A tracked slope mower carries each track on a plate outside a 3 mm steel side wall. On a cross slope the track twists that wall. This part runs along the wall's inner face and leads the twist forward to the frame's front corner.

Lengths are from the rear face of the front corner plate, heights from the top edge of the track's plate.

- The part's front end is welded to the corner plate.
- The track's plate lies behind the wall from 216 to 892 mm.
- Twist: 200 N m, all of it to be carried here if need be.
- A gearbox begins at 630 mm.
- Crank hubs reach up to 27 mm below the top edge.
- Between the hubs' tops and the top edge, moving lift parts come within 42 mm of the wall.
- Outdoor use; 600 a year.

Twist in a narrow space calls for a closed section. I take 25 mm square tube with a 3 mm wall, in S235 so that it welds to the wall. Its shear is 200,000 / (2 × 22² × 3) = 69 MPa. An angle of the same size and thickness would have about a seventieth of the stiffness and would yield.

The 25 mm side fits between the wall and the moving parts, and above the crank hubs when its top is level with the track plate's edge.

It is 606 mm long. That overlaps the track's plate by 390 mm, which gives the weld length to pick up the twist, and stops 24 mm short of the gearbox. Both ends are sawn square: the front one butts on the corner plate, the rear one needs no fitting. There are no holes, so sawing is the only forming step.

CAD program (CadQuery, mm):

```python
"""Side tube. x runs rearward from the corner plate's rear face, z up from the tube's axis, 12.5 below the top edge of the track's plate."""

import cadquery as cq

NOSE_Y = -550
RAIL = 30
FRONT_TUBE_Y = NOSE_Y + 4 + RAIL
SIDE_TUBE = 25
SIDE_TUBE_WALL = 3
SIDE_TUBE_END = 95
PLATE_T = 5
SIDE_TUBE_LENGTH = SIDE_TUBE_END - FRONT_TUBE_Y - PLATE_T
size = SIDE_TUBE
wall = SIDE_TUBE_WALL
length = SIDE_TUBE_LENGTH

bore = (
    cq.Workplane("YZ")
    .rect(size - 2 * wall, size - 2 * wall)
    .extrude(length)
    .edges("|X")
    .fillet(1)
)

result = (
    cq.Workplane("YZ")
    .rect(size, size)
    .extrude(length)
    .edges("|X")
    .fillet(wall + 1)
    .cut(bore)
)
```
